- Fixed to the top of a bogie's post, it locks the bogie straight and limits how far it can swivel under the machine.
- Datum: the swivel axis, 0° along the bogie's beam, seen from above.
- Two 30 mm locking pins drop in from above at 120 mm radius, at 0° and 180°. They may enter in the straight position only.
- A 25 mm peg, fixed to the machine, hangs at 85 mm radius and -45° and reaches through this part's full depth. The bogie must swing 90° anticlockwise from straight, and be stopped at both ends.
- A 12 mm inductive switch, fixed to the machine, looks down from 2 mm above this part at 85 mm radius and -25°. It must face steel in the straight position and an opening once the bogie is swung: without steel under it, the solar array above can't fold onto the tyre.
- The pivot's 60 mm spigot, 15 mm long, sits in the middle. A 90 mm square post is welded underneath.
- Load: 54 kN sideways on each locking pin if the bogie skids.
- Ten a year, in mud and rain.

One flat plate can hold the pins, guide the peg and seat the pivot. It is 15 mm S355, laser-cut because the outline and the curved slot need no tooling that way.

The locking holes are 31 mm, so the pins drop in by hand. At 54 kN a pin bears 54,000 / (30 × 15) = 120 MPa. The ears have a radius of 36 mm, which leaves 20.5 mm of steel round each hole. Between the ears the plate is a disc of 117 mm radius.

The peg runs in an arc slot 28 mm wide, 1.5 mm clear on either side. The plate turns and the peg doesn't, so the slot lies clockwise of the peg. Its ends leave the peg 0.5 mm at each stop: near enough to line up the locking holes, without the peg jamming before the pins go in. Outside the slot 18 mm of steel remain.

The same slot works the switch. In the straight position the switch faces solid plate, 10.5 mm from the slot's end; from 16° of swing to the far stop it lies wholly over the slot. So no other hole may come near -25° at that radius, and the slot must stay open. Below 16° the array can still fold, but the tyre is clear of it. The tyre's nearest corner starts 1,930 mm along the beam and 182 mm on the far side of its centre line, so at 16° it has come 1,930 × sin 16° - 182 × cos 16° = 357 mm toward the array, which begins 650 mm from the swivel axis.

The middle hole is 60.6 mm for the pivot's spigot.

The part in build123d (millimetres):

```python
"""Stop collar."""

import math
from build123d import *

def sin(degrees):
    return math.sin(math.radians(degrees))


def cos(degrees):
    return math.cos(math.radians(degrees))


def slope(rise, run):
    return math.degrees(math.atan2(rise, run))


SPINDLE_SPIGOT_D = 60
LOCK_X = 120
LOCK_HOLE = 31
PEG_D, PEG_R, PEG_ANGLE, COLLAR_T = 25, 85, -45, 15
SWIVEL_RANGE = {"near": 90, "far": 45}  # degrees; this part is for the near bogie; the one at the machine's far end stops at 45, so the two never both stand lengthwise


def lobed(*lobes):
    """The outline that runs anticlockwise round circles (x, y, r): r = 0 is a corner, a negative r a hollow."""
    touches = []
    for (ax, ay, ar), (bx, by, br) in zip(lobes, lobes[1:] + lobes[:1]):
        out = slope(by - ay, bx - ax) - math.degrees(math.acos((ar - br) / math.hypot(bx - ax, by - ay)))
        touches.append(((ax + ar * cos(out), ay + ar * sin(out)), (bx + br * cos(out), by + br * sin(out))))
    with BuildSketch() as outline:
        with BuildLine():
            for (start, end), (onward, _), (_, _, r) in zip(touches, touches[1:] + touches[:1], lobes[1:] + lobes[:1]):
                flank = Line(start, end)
                if r:
                    TangentArc(end, onward, tangent=flank % 1)
        make_face()
    return outline.sketch


swing = SWIVEL_RANGE["near"]

ears, short = [(LOCK_X, 0), (-LOCK_X, 0)], slope(1, PEG_R)
with BuildPart() as collar:
    with BuildSketch():
        add(lobed(*[lobe for x, y in ears for lobe in ((x, y, 36), (0, 0, PEG_R + 32))]))
        with Locations(*ears):
            Circle(LOCK_HOLE / 2, mode=Mode.SUBTRACT)
        with BuildLine(mode=Mode.PRIVATE):
            way = CenterArc((0, 0), PEG_R, PEG_ANGLE - swing + short, swing - 2 * short)
        SlotArc(way, PEG_D + 3, mode=Mode.SUBTRACT)
        Circle(SPINDLE_SPIGOT_D / 2 + 0.3, mode=Mode.SUBTRACT)
    extrude(amount=COLLAR_T, dir=(0, 0, 1))

result = collar.part
```
